A walking robot's ankle pitches and rolls about two horizontal axes that cross at one point, and this piece joins them; we need 100 a year. From that crossing point, it carries four steel journals with 14 mm shanks, 12 mm long: two on the pitch axis, whose collars rest on faces 33 mm to the left and right, and two on the roll axis, with faces 13 mm to the front and rear. The shin's bearing housings begin 34 mm out at the sides and the foot's 14 mm out at front and rear, the foot swings 45° in pitch and 20° in roll each way, and any one journal may bring 3.2 kN, acting 7 mm outside its face.

Four seats must lie square on two crossing axes, so I mill the cross from one piece of 7075-T6.

The hub is 36 mm across and 26 mm long, and ends 1 mm short of the foot's bearing housings. The roll axis gets a single 14 mm bore right through it, which puts front and rear seats in line; two 12 mm shanks leave 2 mm between them. The side bores are blind and 14 mm deep, and stop 12 mm short of the through bore, so the middle stays solid.

Each side arm is 22 mm square, with 4 mm of wall at its thinnest round the bore. At the bottom of that bore the journal's load has a lever of 21 mm: 3,200 × 21 / 1,600 mm³ = 42 MPa, low for this alloy. Hollow radii of 5.5 mm lead the arms into the hub, and each bore has a 0.5 mm lead-in for pressing.

The part in build123d (millimetres):

```python
"""Ankle cross."""

import math
from types import SimpleNamespace as Sizes
from build123d import *

LEAD = 0.5  # lead-in chamfer


def polar(r, degrees):
    return r * math.cos(math.radians(degrees)), r * math.sin(math.radians(degrees))


CUT = Mode.SUBTRACT
HIGH = (Align.CENTER, Align.CENTER, Align.MAX)
FRONT = Plane((0, 0, 0), x_dir=(1, 0, 0), z_dir=(0, -1, 0))  # sketch in x, z


def contour(*corners):
    """Lines and arcs drawn counter-clockwise round circles (x, y, r); r is 0 at a sharp corner and negative at a hollow one."""
    runs = []
    for (x, y, r), (u, v, s) in zip(corners, corners[1:] + corners[:1]):
        way = math.degrees(math.atan2(v - y, u - x) + math.asin((r - s) / math.hypot(u - x, v - y))) - 90
        runs.append((Vector(x, y) + Vector(polar(r, way)), Vector(u, v) + Vector(polar(s, way)), way))
    with BuildSketch() as sketch:
        with BuildLine():
            for (x, y, r), (_, arrive, before), (leave, end, after) in zip(corners, runs[-1:] + runs[:-1], runs):
                if (leave - arrive).length > 1e-6:
                    sweep = (after - before) % 360 - 360 * (r < 0)
                    ThreePointArc(arrive, Vector(x, y) + Vector(polar(r, before + sweep / 2)), leave)
                Line(leave, end)
        make_face()
    return sketch.sketch


def disc(d, *centres):
    with BuildSketch() as sketch:
        with Locations(*(centres or [(0, 0)])):
            Circle(d / 2)
    return sketch.sketch


def along_y(sketch, a, b, mode=Mode.ADD):
    """Extrudes a sketch in x, z from y = a to b."""
    return extrude(FRONT.offset(-a) * sketch, b - a, dir=(0, 1, 0), mode=mode)


def facing(way, x=0, y=0, z=0):
    """A place whose z points along an axis of the piece: "+x", "-y" and so on."""
    turn = {"+z": Rot(0, 0, 0), "-z": Rot(180, 0, 0), "+y": Rot(-90, 0, 0), "-y": Rot(90, 0, 0), "+x": Rot(0, 90, 0) * Rot(0, 0, 90), "-x": Rot(0, -90, 0) * Rot(0, 0, 90)}
    return Pos(x, y, z) * turn[way]


def drilled(places, d, depth, mode=CUT):
    """Round holes into the face that each place stands on."""
    with Locations(*places):
        Cylinder(d / 2, depth, align=HIGH, mode=mode)


def bored(at, d, depth, lead=LEAD):
    """A pilot bore or seat with its lead-in."""
    drilled([at], d, depth)
    if lead:
        with Locations(at):
            Cone(d / 2, d / 2 + lead, lead, align=HIGH, mode=CUT)


SHIN_PLATE = Sizes(t=8, inner=40, half=56, dish=10, pocket=(102, 86, 30), rim=5, fork=24, boss=6, waist=17, bridges=(-64.5, -290), covers=(-71, -290), knee_heads=(59, 32))
CROSS = Sizes(x=SHIN_PLATE.inner - SHIN_PLATE.boss - 1, y=13, arm=22, hub=36)
JOURNAL = Sizes(seat=14, tight=0.035, depth=12, collar=21.5)  # H7/s6, and captive between the cross and its bearing
CROSS_ENDS = [facing(way, *at) for way, at in (("-x", (-CROSS.x, 0)), ("+x", (CROSS.x, 0)), ("-y", (0, -CROSS.y)), ("+y", (0, CROSS.y)))]

half = CROSS.arm / 2
arm = [(20, -half - 5.5, -5.5), (CROSS.x, -half, 0), (CROSS.x, half, 0), (20, half + 5.5, -5.5)]
with BuildPart() as cross:
    along_y(contour(*arm, (0, 0, CROSS.hub / 2), *((-x, -z, r) for x, z, r in arm), (0, 0, CROSS.hub / 2)), -half, half)
    along_y(disc(CROSS.hub), -CROSS.y, CROSS.y)
    for end, depth in zip(CROSS_ENDS, (JOURNAL.depth + 2, JOURNAL.depth + 2, 2 * CROSS.y, 2 * CROSS.y)):
        bored(end, JOURNAL.seat, depth)

result = cross.part
```
